A cemented doublet is the last lens group of a 100x microscope objective. Design the cell that carries it, one of a stack clamped end to end in a barrel. The datum is the cell's front bearing face; distances run rearward.

- The doublet is 7 mm in diameter. Its front has a 3.9 mm hollow inside a flat land at 2.05 mm. Its domed rear has a 0.3 mm, 45° bevel starting at 4.55 mm and must stay open inside 6.4 mm diameter. It is never taken out.
- The barrel's honed bore is 11 mm. Play may shift the lens 0.01 mm off axis at most.
- The cell in front has a flat end face out to 10.69 mm diameter, with a 9.21 mm rim projecting 0.95 mm.
- A spacer tube, 9.2 mm inside, bears at 4.1 mm.
- The stack carries up to 140 N; the glass must carry none of it.
- Surfaces must not reflect stray light.
- A lathe shop makes 20,000 a year.

A flat land on the doublet's front gives the cell a plain face to locate it by. The ledge there has a 5 mm bore, so it stands 0.55 mm clear of the 3.9 mm hollow all round and still supports a land 1 mm wide.

The lens is held by a 0.35 mm rim burnished over its rear bevel. That calls for a ductile brass, C260, turned and then blackened. The closed rim is 6.41 mm inside, just outside the 6.4 mm that must stay open, and it stands freely within the spacer tube.

For centring, the 7.01 mm seat and 10.99 mm outside are turned in one chucking. Each fit has 0.01 mm of play, or 0.005 mm off axis, which together use the 0.01 mm allowed.

The front is recessed 9.6 mm wide and 1.3 mm deep. The neighbour's rim ends 0.35 mm short of the floor, so the cells meet only on their outer faces. That ring, 9.9 to 10.69 mm across, takes 140 / 12.8 mm² = 11 MPa, and the force passes outside the glass.

CAD program (FreeCAD, mm):

```python
"""Rear cell."""

import math
import FreeCAD as App
import Part
from FreeCAD import Vector

CLOSE = 0.01  # play of a burnished lens in its cell, and of the cell in the honed bore
EDGE = 0.15
BARREL_AT = 4.5
CELL_BORE = 11
FACES = [(None, 0.3), (-1.62, 2.29), (-2, 0.1),  # 0-2 front lens, glass 517642 set in 883408
         (-11, 1.4), (-5.44, 0.8),  # 3-4 meniscus, 497816
         (29.3, 0.8), (6.82, 3.7), (-8.66, 0.2),  # 5-7 front doublet, 847238 and 593673
         (30.2, 0.8), (7.21, 2.5), (None, 0.2),  # 8-10 middle doublet, 847238 and 755523
         (5.68, 2), (11.6, 1.1), (17.8, 4), (1.91, 3.25),  # 11-14 triplet, 883408, 805254 and 847238
         (-2.35, 1), (-7.8, 2.2), (-4.27, 0)]  # 15-17 rear doublet, 603654 and 883408
GLASS_AT = 0.05  # the metal tip meets the slide before the glass does
RADIUS = [radius for radius, _ in FACES]
VERTEX_AT = [GLASS_AT + sum(gap for _, gap in FACES[:n]) for n in range(len(FACES))]
LENS_BEVEL = 0.3
POLISHED_D = {3: 5.4, 14: 3.2, 15: 3.9}  # hollow faces have a flat land outside this diameter
RIM_WALL, RIM_FREE, RECESS_D, LEDGE = 0.35, 0.4, 9.6, 0.8  # burnished rims and the room for them
PUPIL_D = 6.45  # the front doublet's black ledge is the aperture stop for NA 1.25
GROUPS = {"front doublet": (5, 7, 8.5, PUPIL_D), "middle doublet": (8, 10, 8.5, 7.9),  # first and last face, diameter, clear bore
          "triplet": (11, 14, 8.5, 7.9), "rear doublet": (15, 17, 7, 5)}


def face_at(n, d):
    """How far lens face n lies behind the tip at diameter d."""
    r, height = RADIUS[n], min(d, POLISHED_D.get(n, d)) / 2
    return VERTEX_AT[n] + (r * (1 - math.sqrt(1 - (height / r) ** 2)) if r else 0)


def cell_end(group):
    _, last, d, _ = GROUPS[group]
    return round(face_at(last, d - 2 * LENS_BEVEL) - LENS_BEVEL - RIM_FREE, 1)


CELL_AT = dict(zip(GROUPS, [BARREL_AT, *map(cell_end, GROUPS)]))


def ledge_depth(group):
    first, _, _, clear = GROUPS[group]
    return face_at(first, clear) - CELL_AT[group]


def recess_depth(group):
    return round(ledge_depth(group) - LEDGE, 1)


def section(*corners):
    """A half section to revolve, from (diameter, z) corners."""
    points = [Vector(d / 2, 0, z) for d, z in corners]
    return Part.Face(Part.makePolygon(points + points[:1]))


group = "rear doublet"
outside = CELL_BORE - CLOSE

_, last, d, clear = GROUPS[group]
front, seat = CELL_AT[group], d + CLOSE
length, ledge, recess = cell_end(group) - front, ledge_depth(group), recess_depth(group)
knee, rim = face_at(last, d - 2 * LENS_BEVEL) - front - LENS_BEVEL - CLOSE / 2, seat + 2 * RIM_WALL
lip, lean = seat - 2 * LENS_BEVEL, RIM_WALL * math.sqrt(0.5)

profile = section(
    (outside - 2 * EDGE, 0), (outside, EDGE),
    (outside, length - EDGE), (outside - 2 * EDGE, length),
    # burnished rim
    (rim, length), (rim, knee + 2 * lean - RIM_WALL),
    (lip + 2 * lean, knee + LENS_BEVEL + lean), (lip, knee + LENS_BEVEL),
    # lens seat, ledge and recess
    (seat, knee), (seat, ledge),
    (clear, ledge), (clear, recess),
    (RECESS_D, recess), (RECESS_D, EDGE),
    (RECESS_D + 2 * EDGE, 0),  # the recess's mouth clears the root of the next rim
)

result = profile.revolve(Vector(0, 0, 0), Vector(0, 0, 1), 360)
Part.show(result)
```
